A hand controller shares its plates with a robot, so each joint has a window meant for a standard servo. This part mounts a potentiometer there instead. It is used at three joints: 1,200 a year.

Datum: the shaft axis; y along the window. The window is 20 x 40.8 mm, centred at y -10. Four M3 screws hold the part flat on the plate round it, at x ±5, y 14.3 and -34.3. At the base joint two legs stand against the same face of that plate. They pass the part's two corners at the +y end at 45°, with their near sides 18.7 mm from the shaft axis.

The potentiometer has an M8 bush 7 mm long with a 2 mm nut, which lies in the window. A locating lug, 2.3 mm wide and 2 mm high, stands 9.5 mm from the axis, on a line turned 20° from the x axis. At one joint the part is fitted the other way up, which puts the lug on the opposite side. The shaft may see a side pull of 11 N, 20 mm from the part.

This is a flat plate with seven holes, so it is laser-cut from 3 mm clear cast acrylic. The thickness comes from the bush: 7 mm less 3 for the plate and 2 for the nut leaves 2 mm of thread to spare, and the 2 mm lug doesn't come through.

The body is 22 x 56 mm, which bridges the window and leaves about 2 mm of material beyond the end screws. At that width a lug hole would have only 0.6 mm of wall, so a 26 mm disc round the shaft widens the plate there and leaves 2 mm. The corners are rounded to 6 mm, which clears the base joint's legs by 0.7 mm; square ones would run 1.8 mm into them.

There is a 3 mm lug hole on both sides of the shaft. One serves the plate as it is, the other serves it turned over, so a single shape fits all three joints. The bush hole is 8.25 mm and the screw holes are 3.2 mm.

CAD program (FreeCAD, mm):

```python
"""Pot adapter. Takes a potentiometer to the holes of a standard-size servo."""

import FreeCAD as App
import Part
from FreeCAD import Vector

THIN = 3
PLAY = 0.25  # of the bush in its hole
HOLE = 3.2  # clearance for M3
SERVO_LONG = 40.4
SERVO_END = 10.2
SERVO_MID = SERVO_END - SERVO_LONG / 2
SERVO_HOLES = (10, 48.6)
SERVO_SCREWS = [(x * SERVO_HOLES[0] / 2, SERVO_MID + y * SERVO_HOLES[1] / 2) for x in (-1, 1) for y in (-1, 1)]
POT_BUSH = 8
POT_LUG = 9.5
POT_TILT = 20
ADAPTER = (22, 56)


def pot_seat():
    """Bush hole of a 24 mm potentiometer, and a hole for its lug on either side."""
    seat = [Part.makeCylinder((POT_BUSH + PLAY) / 2, THIN)]
    for x in (POT_LUG, -POT_LUG):
        seat.append(Part.makeCylinder(1.5, THIN, Vector(x, 0, 0)))
    return Part.makeCompound(seat)


part = Part.makeBox(ADAPTER[0], ADAPTER[1], THIN, Vector(-ADAPTER[0] / 2, SERVO_MID - ADAPTER[1] / 2, 0))
part = part.makeFillet(6, [e for e in part.Edges if e.BoundBox.ZLength > THIN / 2])

# a quarter turn keeps the seam of the round inside the plate
pot_round = Part.makeCylinder(POT_LUG + 3.5, THIN).rotated(Vector(0, 0, 0), Vector(0, 0, 1), 90)
part = part.fuse(pot_round).removeSplitter()

part = part.cut(pot_seat().rotated(Vector(0, 0, 0), Vector(0, 0, 1), POT_TILT))
for x, y in SERVO_SCREWS:
    part = part.cut(Part.makeCylinder(HOLE / 2, THIN, Vector(x, y, 0)))

result = part
Part.show(result)
```
